Each side of a drone's battery has a sliding latch button in an open slot. Cover it against rain without hindering the thumb. Datum: the battery's side where its cap meets the flange.

- Button: 10.4 mm along the cap's depth by 12 mm high. It stands 2.5 mm out of the datum and slides 2 mm inward. A light spring returns it.
- Slot: 10.6 x 12.5 mm, starting at the seam.
- Cap: 13.4 mm deep; its side leans inward 5° away from the seam. The flange beside the seam is flat and 1.35 mm wide.
- Fixing: for good, from outside, once the latch is in.
- Must be felt through and survive daily use from -20 to 45 °C.
- Two on each battery, 40,000 a year.

The thumb must move the button 2 mm through the cover, so the cover is a soft cap that folds. I mould it in TPE, which bonds to the battery's side and comes off an injection press ready to use.

At the foot, the cavity is 10.9 x 12.8 mm, which leaves the button 0.25 mm and 0.4 mm a side. The foot is glued on and 0.7 mm wide. Between foot and top, the wall is a pleat 0.3 mm thick that bulges 1 mm outward all round. The top is 0.6 mm and lies on the button, so the thumb feels it move.

The pleat lets the button go its full 2 mm. At the seam the button stands 2.5 mm high, so when pressed it leaves 0.5 mm under the top. Straight walls 0.5 to 0.7 mm thick can't fold inward, where the button is, and jam first. Here the foot takes only 0.3 mm of the 0.5 mm, and the pleat folds outside it: its lower half lies down beside the foot, and its upper half beside the top. Folded, it overhangs the flange by about 1 mm, clear of the drone's rounded tail. The mould parts at the pleat's crest, and the soft cover is stripped off the core, for which its foot stretches by 18%.

The foot is cut to the cap's 5° lean and to the flat flange beside the seam. It therefore touches all round, and the glue line also covers the seam at the slot.

The model, in CadQuery:

```python
"""Latch boot."""

import math
import cadquery as cq

FLANGE_Y = 85.25
CAP_Y = 86.6
CAP_END = 100
CAP_W = 80
CAP_DRAFT = 5
LATCH_X = 32.9
LATCH_H = 12
BUTTON_X = 42.5
BUTTON_Y = 91.9


def plan(w, z):
    """The button's outline moved outward by w all round, at height z."""
    return (
        cq.Sketch()
        .rect(2 * (BUTTON_Y - CAP_Y) + 0.3 + 2 * w, LATCH_H + 0.8 + 2 * w)
        .vertices()
        .fillet(0.3 + w)
        .moved(cq.Location(cq.Vector(0, 0, z)))
    )


def make_latch_boot():
    """Keeps rain out of the latch's slot; its thin pleat folds outward as the button is pressed.

    x runs along the cap's depth, away from the flange, and z out of the battery's side; the brief's datum lies at x = 86.6, z = 7.1.
    """
    side, top = CAP_W / 2 - LATCH_X, BUTTON_X - LATCH_X
    foot = side - (CAP_END - CAP_Y) * math.tan(math.radians(CAP_DRAFT))
    # Foot, crest of the pleat and top: distance outside the plan, z
    skin = [(0.7, foot), (0.7, side + 0.1), (1.7, side + 1.35), (0.2, top + 0.6)]
    room = [(0.48, side + 0.3), (1.31, side + 1.35), (0.32, top)]  # leaves the pleat 0.3 thick
    origin = (BUTTON_Y, 0, 0)

    boot = cq.Workplane("XY", origin=origin).placeSketch(*[plan(w, z) for w, z in skin]).loft(ruled=True)
    boot = boot.cut(cq.Workplane("XY", origin=origin).placeSketch(*[plan(w, z) for w, z in room]).loft(ruled=True))
    # the button's way through the foot
    boot = boot.cut(cq.Workplane("XY", origin=origin).placeSketch(plan(0, foot)).extrude(side + 1 - foot))
    cap = (
        cq.Workplane("XZ")
        .polyline([(FLANGE_Y, 0), (CAP_END, 0), (CAP_END, foot), (CAP_Y, side), (FLANGE_Y, side)])
        .close()
        .extrude(10, both=True)
    )
    return boot.cut(cap)


result = make_latch_boot()
```
